When our stacker brakes with its body leading, cartons can slide back off the pallet towards the mast. We need a backrest on the lifting carriage to stop them.

Take the fork tops as z = 0, the truck's centre as x = 0, and the fork face as y = 0, with the mast behind it.

The carriage's front plate is 15.9 thick, flush with the fork face. Its side edges are at x = ±352.3, from z = -60 to 170, and are free to build on. Goods must be held up to at least z = 350. A camera behind the plate looks forward at z = 190 through a window 124 wide and 50 high, and it must see the pallet ahead. The mast's rails pass 92 behind the fork face. Loads are 800 wide with neighbours close by, so stay within 780.

Emergency braking pushes a 1,600 kg load back with 2.3 kN. 150 a year.

The camera needs an open middle, so the backrest is a frame and not a panel. One flat bar bent twice into an upturned U makes its sides and top with no joints in the corners: S235, 12.7 x 50.8, welded on and coated.

The bar's 50.8 side points along the truck, because the load pushes that way. If all 2.3 kN acts on the top, each upright bends over about 210 above the carriage plate. That is 1.15 kN x 210 over 5,460 mm³, or 44 MPa. Laid the other way, the same bar would see four times as much.

The uprights lie against the plate's side edges over their full 230, which gives long welds and an overall width of 730. The top is at z = 382. The front edges are flush with the fork face so that a pallet seats evenly, and the rear edges stay 41 ahead of the rails.

The corners are bent to 100 outside radius, so they don't catch film or cartons.

The U alone doesn't hold low cartons: between the plate's top at z = 170 and the top bar's underside at z = 369 it leaves a gap 199 high, and a carton lower than that in an upper layer can slide through to the mast. So the frame has a crossbar: 704 of the same flat bar, welded between the uprights with its 50.8 side along the truck and its underside at z = 260. That leaves gaps of 90 and 97, so only a carton lower than 97 could still pass, and the crossbar passes 45 above the camera's window. If all 2.3 kN acts on the crossbar's middle, it sees 2.3 kN x 704 / 4 over 5,460 mm³, or 74 MPa.

The model, in CadQuery:

```python
"""Hoop with its crossbar. Heights count from the floor with the forks raised, so the brief's z = 0 is FORK_TOP here; x and y are as in the brief."""

import cadquery as cq

FORK_TOP = 3090
FORK_H = 60
FORK_LOW = FORK_TOP - FORK_H
HOOP_HALF, HOOP_TOP, HOOP_R, HOOP_BAR = 365, 3472, 100, (12.7, 50.8)
CROSSBAR_Z = FORK_TOP + 260  # underside, above the camera's window


def arch(half, top, r):
    """A solid arch standing on FORK_LOW, its two upper corners rounded to r."""
    return (
        cq.Workplane("XZ")
        .moveTo(half, FORK_LOW)
        .lineTo(half, top - r)
        .tangentArcPoint((half - r, top), relative=False)
        .lineTo(r - half, top)
        .tangentArcPoint((-half, top - r), relative=False)
        .lineTo(-half, FORK_LOW)
        .close()
        .extrude(HOOP_BAR[1])
    )


def make_hoop():
    t, width = HOOP_BAR
    hoop = arch(HOOP_HALF, HOOP_TOP, HOOP_R).cut(arch(HOOP_HALF - t, HOOP_TOP - t, HOOP_R - t))
    # crossbar, welded between the uprights to hold low cartons
    crossbar = (
        cq.Workplane("XZ")
        .center(0, CROSSBAR_Z + t / 2)
        .rect(2 * (HOOP_HALF - t), t)
        .extrude(width)
    )
    return hoop.union(crossbar)


result = make_hoop()
```
